- Interrupts the light beam of a home sensor on a small linear axis. A laboratory dispenser has three such axes, so 900 are needed a year.
- Datum: middle of the guide block, at the level of the rail's base; x along travel, y across, z up, in mm.
- It sits on the guide block's top: z 13, 45.4 mm along x and 27 mm across, with M3 threads at x ±10, y ±10.
- An aluminium part is screwed to the block through it and must sit flat and firm. That joint takes a push of 40 N acting about 140 mm away.
- Sensor: a fork 8 mm long in x. Its slot is open towards the block, from y 16 to a floor at y 24, and from z 11.5 to 15.5.
- The flag passes through the slot without touching.
- Splashes of water and ethanol can reach it.

The block's top at z 13 already lies within the sensor's slot, so a flat plate can reach the beam and needs no bend. At 1 mm thick it runs from z 13 to 14, with 1.5 mm of air above and below.

It is also a shim in a loaded joint. Stainless 304 does not creep under four screws as a plastic flag would, blocks the light, and resists splashes without a coating that could make the thickness uneven. It is laser-cut from sheet.

The seat is 27 × 27 mm, the full width of the block, so the part above is supported beyond all four screws. Holes of 3.4 mm clear the M3 screws.

A tongue 6 mm wide reaches out to y 23. That puts 7 mm of it inside the slot and leaves 1 mm to the slot's floor.

The part in OpenSCAD (millimetres):

```openscad
// Flag. Its z = 0 is the guide block's top, 13 mm above the datum at the rail's base.

$fn = 96;

eps = 0.01;

CLEAR = 3.4; // clearance hole for M3
FLAG_T = 1;
BLOCK_HOLES = [for (u = [-10, 10], v = [-10, 10]) [u, v]];

BLOCK = 27;
BLOCK_R = 2;
TAB_W = 6;
TAB_TOP = 23;
TAB_R = 0.5;
ROOT_R = 1;

module rounded(size, r) {
    offset(r = r) offset(delta = -r) square(size, center = true);
}

// Fillet between the block's top edge and the tab's right side.
module root_fillet() {
    translate([TAB_W / 2, BLOCK / 2])
        difference() {
            translate([-eps, -eps]) square(ROOT_R + eps);
            translate([ROOT_R, ROOT_R]) circle(ROOT_R);
        }
}

module outline() {
    rounded([BLOCK, BLOCK], BLOCK_R);
    // The tab's lower end lies inside the block.
    translate([0, TAB_TOP / 2]) rounded([TAB_W, TAB_TOP], TAB_R);
    root_fillet();
    mirror([1, 0]) root_fillet();
}

difference() {
    linear_extrude(FLAG_T) outline();
    for (p = BLOCK_HOLES)
        translate([p[0], p[1], -eps])
            cylinder(d = CLEAR, h = FLAG_T + 2 * eps);
}
```
